A thumb button locks our pruning shears by sliding along a slot in a steel jaw. I need the part that makes it click and stay at each end.

Measure X along the slot from the shears' pivot, and Z up from the jaw's outer face. The button stops at X = 15.5 and 25. The underside of its rim is at Z = 1.03. Below the rim a cone narrows from 6.5 to 5.4 mm over 0.4 mm, and then comes a 4.3 mm stem. An M4 screw with an 8 mm head at X = 35 can hold your part down. The pivot nut's corners reach X = 5.8, and the handle leaves a radius of 7 mm around the screw.

The thumb should need 15 N at most with the slot greased. It gets wet and gritty. 200,000 a year.

The button needs a spring in a gap of about 1 mm, so I use a low bridge of stainless spring steel 301, 0.25 mm thick, made in a progressive die. Stainless needs no plating in the wet.

The bridge sits 0.6 mm off the jaw and is flat from one stop to the other. It is formed 0.25 mm higher than it sits, so it always presses up on the button. A 6 mm eye at each stop takes the cone. Between the eyes the slot narrows to 4.8 mm: the stem passes, but the 5.4 mm end of the cone must push the plate down by 0.22 mm. I estimate 11 N at the thumb when greased, still to be tested.

The plate is 10.5 mm wide and runs from X = 10 to 40.25, clear of the nut. One 4.5 mm hole takes the screw, and the button's stem keeps the plate in line.

The model, in CadQuery:

```python
"""Lock plate, drawn as it sits under the button; the die must form the bridge 0.25 higher. X runs along the lock line, from the pivot."""

import cadquery as cq

LOCK_ON, LOCK_OFF, LOCK_SCREW = 15.5, 25, 35  # from the pivot
LOCK_TRAVEL, LOCK_MID = LOCK_OFF - LOCK_ON, (LOCK_ON + LOCK_OFF) / 2
PLATE_W, PLATE_T, PLATE_SLOT_W, PLATE_EYE_D = 10.5, 0.25, 4.8, 6
ARCH_ROOT, ARCH_TOE, ARCH_RISE, ARCH_R = 30.5, 11.8, 0.6, 1  # the plate is a low bridge, flat from eye to eye, that presses up on the cone
PLATE_NOSE, PLATE_TAIL = 2 * LOCK_MID - ARCH_ROOT, LOCK_SCREW + PLATE_W / 2
SCREW_HOLE = 4.5


def plate_slot():
    """A waisted slot with an eye at each place of the button."""
    eyes = (
        cq.Workplane("XY")
        .pushPoints([(LOCK_ON, 0), (LOCK_OFF, 0)])
        .circle(PLATE_EYE_D / 2)
        .extrude(2, both=True)
    )
    return (
        cq.Workplane("XY")
        .center(LOCK_MID, 0)
        .rect(LOCK_TRAVEL, PLATE_SLOT_W)
        .extrude(2, both=True)
        .union(eyes)
        .edges("|Z")
        .filter(lambda e: LOCK_ON < e.Center().x < LOCK_OFF)
        .fillet(3)
    )


under = [(PLATE_NOSE, 0), (ARCH_TOE, ARCH_RISE), (LOCK_OFF, ARCH_RISE), (ARCH_ROOT, 0), (PLATE_TAIL, 0)]
high = [(x, z + PLATE_T) for x, z in under]
plate = cq.Workplane("XZ").polyline(under + high[::-1]).close().extrude(PLATE_W, both=True)

bends = zip(under[1:-1], [ARCH_R, ARCH_R, ARCH_R + PLATE_T], [ARCH_R + PLATE_T, ARCH_R + PLATE_T, ARCH_R])
for (x, z), r_low, r_high in bends:
    plate = plate.edges(cq.selectors.NearestToPointSelector((x, 0, z))).fillet(r_low)
    plate = plate.edges(cq.selectors.NearestToPointSelector((x, 0, z + PLATE_T))).fillet(r_high)

outline = (
    cq.Workplane("XY")
    .pushPoints([((PLATE_NOSE + PLATE_TAIL) / 2, 0)])
    .slot2D(PLATE_TAIL - PLATE_NOSE, PLATE_W)
    .extrude(2, both=True)
)
screw_hole = cq.Workplane("XY").center(LOCK_SCREW, 0).circle(SCREW_HOLE / 2).extrude(2, both=True)

result = plate.intersect(outline).cut(plate_slot()).cut(screw_hole)
```
